Design the socket that holds a removable console post at the end of a floor leg.

Datum: the floor, on the post's axis.

- The post is a tube 36 mm outside and 32 mm inside, with its top at 925 mm. Its lower end can be cut to suit.
- The socket stands on a welded disc whose top is at 21.5 mm. A levelling foot's M8 stud rises through the disc to 37 mm.
- A 40 mm square leg is welded to one side, with its axis at 41.5 mm.
- A 7 mm cable with a 15 mm plug comes out of the leg and must pass up into the post.
- Opposite the leg, at 70 mm, an M8 knob screw enters a hole in the post.
- A user may pull sideways with 200 N at 780 mm.
- A cover leaves room up to 132 mm high and 35 mm from the axis.
- 120 a year; wet floors.

The side pull makes 200 N × 650 mm = 130 N m at the socket's rim, so the post needs a long, stiff seat. I turn the socket from thick S235 tube, 53 mm outside, which welds to both leg and disc. It ends at 130 mm.

The upper bore is 36.3 mm and 72 mm deep. Below it the bore narrows to 32 mm, and the post stands on that ledge at 58 mm. The narrower bore matches the inside of the post, so the cable meets no step.

A 26 mm side hole faces the leg. It lets the 15 mm plug through above the levelling stud, where 17.5 mm is open, and its top edge lies 3.5 mm below the ledge.

The 0.3 mm of play lets the post slide in, but over 72 mm it lets the top lean about 3.5 mm to either side. The knob screw steadies the post against a light touch, and keeps it from turning or lifting out. It doesn't take up the play under a hard pull: it presses only 12 mm above the ledge, and would have to hold 200 N × 722 mm / 12 mm = 12 kN there, far more than a hand-turned knob can give. The post then rocks within its play, and the seat's walls carry the pull. The wall at its M8 thread is over 8 mm thick, so no extra nut is needed. A 1 mm chamfer at the top guides the post in.

Because of the wet floors, the socket is painted after welding, and so is the post. A coat of 0.08 mm on both would take 0.32 mm from the diameters, which is all of the play. On the post alone it would still take 0.16 mm, and the tube's own tolerance could take the rest. So the upper bore, the M8 thread and the lowest 72 mm of the post are masked, and greased against rust.

CAD program (FreeCAD, mm):

```python
"""Post socket."""

import FreeCAD as App
import Part
from FreeCAD import Vector

X = Vector(1, 0, 0)

TUBE = 40
FOOT_H = 20
RIVET_HEAD = 1.5
FLOOR_Z = FOOT_H + RIVET_HEAD + TUBE / 2
POLE_D = 36
POLE_PLAY = 0.3
POLE_Z = (58, 925)
SOCKET_D, SOCKET_BORE, SOCKET_TOP, SOCKET_CABLE = 53, 32, 130, (FLOOR_Z, 26)
DISC_Z = 13.5
DISC_T = 8
KNOB_Z = 70


def round_bar(diameter, start, end):
    """A cylinder along z."""
    return Part.makeCylinder(diameter / 2, end - start, Vector(0, 0, start))


def hole(at, along, diameter, depth):
    """A hole in any direction."""
    return Part.makeCylinder(diameter / 2, depth, at, along)


def rims(shape, diameter, *heights):
    """The circular edges of one diameter at these heights."""
    circles = [e for e in shape.Edges if isinstance(e.Curve, Part.Circle)]
    return [e for e in circles if abs(2 * e.Curve.Radius - diameter) < 0.005 and any((e.Curve.Center - Vector(0, 0, z)).Length < 0.005 for z in heights)]


foot, (cable_z, cable_d) = DISC_Z + DISC_T, SOCKET_CABLE
socket = round_bar(SOCKET_D, foot, SOCKET_TOP)
socket = socket.cut(round_bar(SOCKET_BORE, foot, SOCKET_TOP))
socket = socket.cut(round_bar(POLE_D + POLE_PLAY, POLE_Z[0], SOCKET_TOP)).removeSplitter()
socket = socket.makeChamfer(1, rims(socket, POLE_D + POLE_PLAY, SOCKET_TOP))
socket = socket.cut(hole(Vector(0, 0, cable_z), -X, cable_d, SOCKET_D))
socket = socket.cut(hole(Vector(0, 0, KNOB_Z), X, 8, SOCKET_D))  # M8

result = socket.removeSplitter()
Part.show(result)
```
